Two guided air cylinders of a carton gripper work one above the other. The lower one, which pushes fingers under the carton, hangs from the upper one by this part. The upper cylinder's front face is the datum; distances run backward.

- Both cylinders are 148 mm wide and 144 long, with M8 threads 16 deep, 58 mm either side of the middle.
- Upper cylinder: use its threads at 24 and 72 mm.
- Lower cylinder: its front face is at 138 mm, its threads at 210 and 258.
- The cylinders' facing sides are 15 mm apart.
- The lower cylinder's moving end plate slides forward under the upper one's screws, only 2 mm below this part.
- The carton may press the fingers down with 500 N, 120 mm ahead of the datum.
- 300 a year; weight counts against payload.

The gap fixes the thickness at 15 mm, and a flat plate fills it. Aluminium 6061-T6 keeps it near 1.6 kg. The outline is laser-cut, 272 × 148 mm with rounded corners, as wide as the cylinders.

The four front screws go up into the upper cylinder. Their heads are sunk 8.5 mm from below, because the end plate passes just under them. That leaves 6.5 mm of plate under each head.

The four rear screws go down into the lower cylinder from above. They lie behind the upper cylinder's body, so their heads can stand proud and a key reaches them.

Bending is greatest at the first rear row: 500 N × 330 mm = 165 N m. Across the two 9 mm holes the plate keeps 130 mm of width, so the stress is 34 MPa, a small part of what the alloy bears.

The model, in build123d:

```python
"""Cylinder carrier. The datum, the upper cylinder's front face, lies at x = 293 (GREEN_AT), the lower one's at x = 431 (FINGER_AT); x runs backward, and the plate's underside lies on z = 0."""

from build123d import *

CLEAR = {3: 3.4, 4: 4.5, 5: 5.5, 6: 6.6, 8: 9, 10: 11, 12: 13.5, 16: 17.5, 20: 22}
SINK = {6: 11, 8: 15, 10: 18, 12: 20, 16: 26}
CYL_HOLES = (24, 72, 120)
CYL_HOLE_Y = 58
GREEN_AT = Vector(293, 0, -190)
FINGER_AT = Vector(431, 0, -269)
CARRIER = 15
HIGH = (Align.CENTER, Align.CENTER, Align.MAX)
FLIP = Rot(180, 0, 0)


def outline(*corners):
    """A polygon; a corner's third number is its radius."""
    with BuildSketch() as sketch:
        Polygon(*[c[:2] for c in corners], align=None)
        for x, y, r in [c for c in corners if len(c) == 3]:
            fillet(sketch.vertices().sort_by_distance((x, y, 0))[0], r)
    face = sketch.face()
    return face if face.normal_at().Z > 0 else -face


def drilled(d, deep):
    Cylinder(d / 2, deep, align=HIGH, mode=Mode.SUBTRACT)


def counterbored(m, deep, sink):
    drilled(CLEAR[m], deep)
    drilled(SINK[m], sink)


CARRIER_UP = [(GREEN_AT.X + x, y) for x in CYL_HOLES[:2] for y in (-CYL_HOLE_Y, CYL_HOLE_Y)]
CARRIER_DOWN = [(FINGER_AT.X + x, y) for x in CYL_HOLES[1:] for y in (-CYL_HOLE_Y, CYL_HOLE_Y)]

with BuildPart() as carrier:
    extrude(outline(*[(x, y, 6) for x, y in ((GREEN_AT.X + 4, -74), (FINGER_AT.X + 138, -74), (FINGER_AT.X + 138, 74), (GREEN_AT.X + 4, 74))]), amount=CARRIER)
    with Locations(*[Pos(*at) * FLIP for at in CARRIER_UP]):
        counterbored(8, CARRIER, 8.5)
    with Locations(*[(*at, CARRIER) for at in CARRIER_DOWN]):
        drilled(CLEAR[8], CARRIER)

result = carrier.part
```
